Behind each drive wheel of a rail robot, a bent sheet hood forms an arch, open at its outer end. This part closes that end and stiffens it, under a removable outer cover. Heights are from the shell's floor, lengths from the wheel's axis.

- Hood: 1.5 mm aluminium; inside it is 264 mm wide at the floor and 224 mm at the top, 91.5 mm up. This part is welded to its end.
- A belt pulley, 42 mm across, sits just inside, 50.5 mm up. Its belt runs down at a slant and crosses the floor up to 50 mm to one side, left or right depending on the side of the robot.
- With the cover off, a mechanic must reach pulley and belt.
- No load but handling.
- 120 a year.

The wall is a flat trapezoid of 1.5 mm 5052, like the hood, so both melt alike under the torch. I make it larger than the arch's inside by the hood's thickness. It then lies on the end of the hood, flush with its outer face, and the joint can be ground smooth. Top corners are rounded 2 mm to follow the hood's bends.

The window is 120 mm wide and open at the foot. It rises 85.5 mm, which leaves 14 mm above the pulley for fingers and a key. At floor level it clears the belt by 10 mm whichever way that slants, so one symmetrical piece fits both sides.

What remains is two broad legs and a 7.5 mm strip across the top. The strip alone would be flimsy, but it is welded along the hood.

It is laser cut with no bends, brushed, and coated once the whole half is welded.

The model, in OpenSCAD:

```openscad
// Arch wall. Closes the back of the arch, but for a window on the wheel's pulley.
//
// x counts from the wheel's axis, y outward from the robot's middle plane, and z upward from 36.5 below the shell's floor.

$fn = 96;

SHEET = 1.5;
CHANNEL = 36.5;
ARCH_FOOT = 132;
ARCH_HALF = 112;
ARCH_TOP = 128;
HOOD_Y = 108;
ARCH_WINDOW_HALF = 60;
ARCH_WINDOW_TOP = 122;
eps = 0.01;

ARCH = [[ARCH_FOOT, CHANNEL], [ARCH_HALF, ARCH_TOP], [-ARCH_HALF, ARCH_TOP], [-ARCH_FOOT, CHANNEL]];

// An outline (x, z) with its corners rounded to clear a bend, between two values of y.
module upright_plate(start, end) {
    radius = SHEET + 0.5;
    translate([0, end, 0])
        rotate([90, 0, 0])
            linear_extrude(end - start)
                offset(r = radius)
                    offset(delta = -radius)
                        children();
}

// The arch, one sheet larger at its sides and top, but not at its foot.
module arch_outline() {
    difference() {
        offset(delta = SHEET)
            polygon(ARCH);
        translate([-2 * ARCH_FOOT, CHANNEL - 2 * SHEET])
            square([4 * ARCH_FOOT, 2 * SHEET]);
    }
}

difference() {
    upright_plate(HOOD_Y, HOOD_Y + SHEET)
        arch_outline();
    translate([-ARCH_WINDOW_HALF, HOOD_Y - eps, CHANNEL - eps])
        cube([2 * ARCH_WINDOW_HALF, SHEET + 2 * eps, ARCH_WINDOW_TOP - CHANNEL + eps]);
}
```
